A building block half as high as a cube, for plug-together robots. One robot uses two in the column under its nose and one under its fork.
- Envelope on the grid: 20 x 20 x 10 mm, plus one stud. Datum: middle of the block.
- Its stud points up at (5, 5) and enters a socket 6.4 mm square and at least 8.2 deep.
- It accepts studs 6.4 mm square, up to 8 long: from below at all four places (±5, ±5), from above at the three free ones, and one in each side at mid height.
- Load: a pupil's push of 3.8 N on the middle of the fork's front edge, 25 mm ahead of the stud.
- Plugged and pulled by hand for years, and dropped on floors.
- 90,000 a year.

ABS suits a push fit that is used for years, and the numbers call for a mould that leaves nothing to finish. Its two halves core the sockets above and below; four slides form the sides.

Three sockets run right through the block, so they serve from above and below alike. The fourth lies under the stud and is blind, 8.2 mm deep. That leaves a 1.8 mm roof to carry the stud, and still just lets in a stud from the side. Each side has one opening through its 1.8 mm wall into a different cell. Webs of 1.1 mm part the cells, and paired ribs on them grip the stud.

The stud is 8 mm long and 0.07 mm oversize at its root, then narrows to 6.0 mm to start easily. It is hollow, to avoid a sink mark. Its section of about 39 mm³ sees 3.8 N x 25 mm / 39 = 2.4 MPa.

The part in FreeCAD (millimetres):

```python
"""Half cube."""

import math
import FreeCAD as App
import Part
from FreeCAD import Vector

PITCH = 10
CUBE = 2 * PITCH
CELL = PITCH / 2  # middle of a stud or socket from the middle of a face
EDGE = 0.6  # radius of a block's edges
FLOOR_R = 0.4  # between floor and wall of the stud's hollow
DRAFT = 0.55
SOCKET = 6.4  # between a socket's walls and ribs
BLOCK_WALL = (PITCH - SOCKET) / 2
WEB = 1.1  # between two sockets
RIB, RIB_PITCH = 1.2, 2.8
LEAD_IN, LEAD_DEPTH = 0.3, 0.7
SOCKET_DEPTH = PITCH - BLOCK_WALL
WINDOW_DEPTH = BLOCK_WALL + 0.2
STUD_GRIP = 0.07
STUD_LENGTH = 8
STUD_TIP = 6.1  # the draft of the stud's lower half takes off another 0.08
STUD_BORE = 4
BORE_CORNER = 0.55
ORIGIN, UP = Vector(0, 0, 0), Vector(0, 0, 1)


def about(middle, size):
    return middle - size / 2, middle + size / 2


def lean(height, draft=DRAFT):
    """What the draft takes off over that height."""
    return abs(height) * math.tan(math.radians(draft))


def polygon(points):
    """The flat face with these corners."""
    return Part.Face(Part.makePolygon(points + points[:1]))


def slab(x, y, z, draft=0):
    """A block over the spans x, y and z; draft narrows it from z[0] to z[1]."""
    (low, a), (high, b) = sorted([(z[0], 0), (z[1], lean(z[1] - z[0], draft))])
    # a wedge narrows along y, so it is drawn lying down and then set upright
    wedge = Part.makeWedge(
        x[0] + a, low, -y[1] + a, -y[1] + b, x[0] + b,
        x[1] - a, high, -y[0] - a, -y[0] - b, x[1] - b,
    )
    return wedge.rotated(ORIGIN, Vector(1, 0, 0), 90)


def square_core(size, z):
    """A square hollow with round corners, open at z[0]."""
    core = slab(about(0, size), about(0, size), z, DRAFT)
    core = core.makeFillet(BORE_CORNER, [e for e in core.Edges if e.BoundBox.ZLength > 1])
    return core.makeFillet(FLOOR_R, [e for e in core.Edges if abs(e.CenterOfMass.z - z[1]) < 0.01])


def stud(length=STUD_LENGTH):
    """A square stud on z = 0, with a narrowed tip, still without its hollow."""
    root, waist = SOCKET + STUD_GRIP, length / 2
    corner = 0.6
    c = root / 2 - corner  # middle of the corner's radius
    waist_r = corner - lean(waist)
    tip_r = waist_r - (root - STUD_TIP) / 2
    slope = math.atan2((root - STUD_TIP) / 2, waist)
    outline = [
        (0, 0),
        (corner, 0),
        (waist_r, waist),
        (tip_r + LEAD_IN * math.sin(slope), length - LEAD_IN * math.cos(slope)),
        (tip_r - LEAD_IN, length),
        (0, length),
    ]
    profile = polygon([Vector(c + r, c, z) for r, z in outline])
    round_corner = profile.revolve(Vector(c, c, 0), UP, 90)
    side = profile.extrude(Vector(0, -2 * c, 0))
    middle = Part.makeBox(2 * c, 2 * c, length, Vector(-c, -c, 0))
    around = [s.rotated(ORIGIN, UP, 90 * k) for k in range(4) for s in (round_corner, side)]
    return middle.multiFuse(around).removeSplitter()


def socket_rib(depth, length):
    """A round-nosed rib below z = 0, from x = 0 outward, with a lead-in at its nose."""
    draft = DRAFT if depth > WINDOW_DEPTH else 0
    x, top = RIB / 2, RIB / 2
    bottom = top + lean(depth, draft)
    half = polygon([Vector(x, 0, -depth), Vector(x, bottom, -depth), Vector(x, top, 0), Vector(x, 0, 0)])
    nose = half.revolve(Vector(x, 0, 0), UP, 180)
    whole = polygon([Vector(x, -bottom, -depth), Vector(x, bottom, -depth), Vector(x, top, 0), Vector(x, -top, 0)])
    rib = whole.extrude(Vector(length - x, 0, 0)).fuse(nose).removeSplitter()
    return rib.cut(slab(about(-RIB, 2 * (RIB + LEAD_IN)), about(0, 2 * RIB), (0, -LEAD_DEPTH), 30))


def socket_ribs(sides, depth, length=2 * BLOCK_WALL):
    """Two ribs on each of the sides named (E, N, W, S)."""
    rib = socket_rib(depth, length)
    return [
        rib.translated(Vector(SOCKET / 2, y, 0)).rotated(ORIGIN, UP, 90 * "ENWS".index(side))
        for side in sides
        for y in about(0, RIB_PITCH)
    ]


def socket(ribbed, depth):
    """What a socket takes out below z = 0: its walls are plain, or stand back behind ribs."""
    west, east, south, north = ((PITCH - WEB) / 2 if side in ribbed else SOCKET / 2 for side in "WESN")
    hollow = slab((-west, east), (-south, north), (0, -depth), DRAFT if depth > WINDOW_DEPTH else 0)
    return hollow.cut(socket_ribs(ribbed, depth))


def face_sockets(z, quadrants, depth):
    """Sockets in the quadrants of a block's top (z > 0) or bottom; quadrant 0 is +x +y."""
    one = socket("WS", depth).translated(Vector(CELL, CELL, abs(z)))
    if z < 0:
        # the socket is symmetric about its diagonal, so half a turn puts it upside down
        one = one.rotated(ORIGIN, Vector(1, 1, 0), 180)
    return [one.rotated(ORIGIN, UP, 90 * k) for k in quadrants]


def flat_windows():
    """The socket in the left half of each side of a block that is one pitch thick."""
    # seen from outside the +x side, with the block's z up
    side_face = App.Placement(Vector(PITCH, -CELL, 0), App.Rotation(Vector(1, 1, 1), 120))
    window = socket("E", WINDOW_DEPTH).transformed(side_face.toMatrix())
    return [window.rotated(ORIGIN, UP, 90 * k) for k in range(4)]


def cube_cells():
    """Sockets from the top and from the open bottom of a half cube; the stud's quadrant is closed."""
    return (
        face_sockets(CELL, (1, 2, 3), CELL),
        face_sockets(-CELL, (1, 2, 3), CELL) + face_sockets(-CELL, (0,), SOCKET_DEPTH),
    )


def make_half_cube():
    block = Part.makeBox(CUBE, CUBE, PITCH, Vector(-CUBE / 2, -CUBE / 2, -PITCH / 2))
    block = block.makeFillet(EDGE, block.Edges)
    for cells in cube_cells():
        block = block.cut(cells).removeSplitter()
    block = block.cut(flat_windows()).removeSplitter()
    place = Vector(CELL, CELL, CELL)
    block = block.fuse(stud().translated(place)).removeSplitter()
    block = block.cut(square_core(STUD_BORE, (STUD_LENGTH, 0)).translated(place))
    return block.removeSplitter()


result = make_half_cube()
Part.show(result)
```
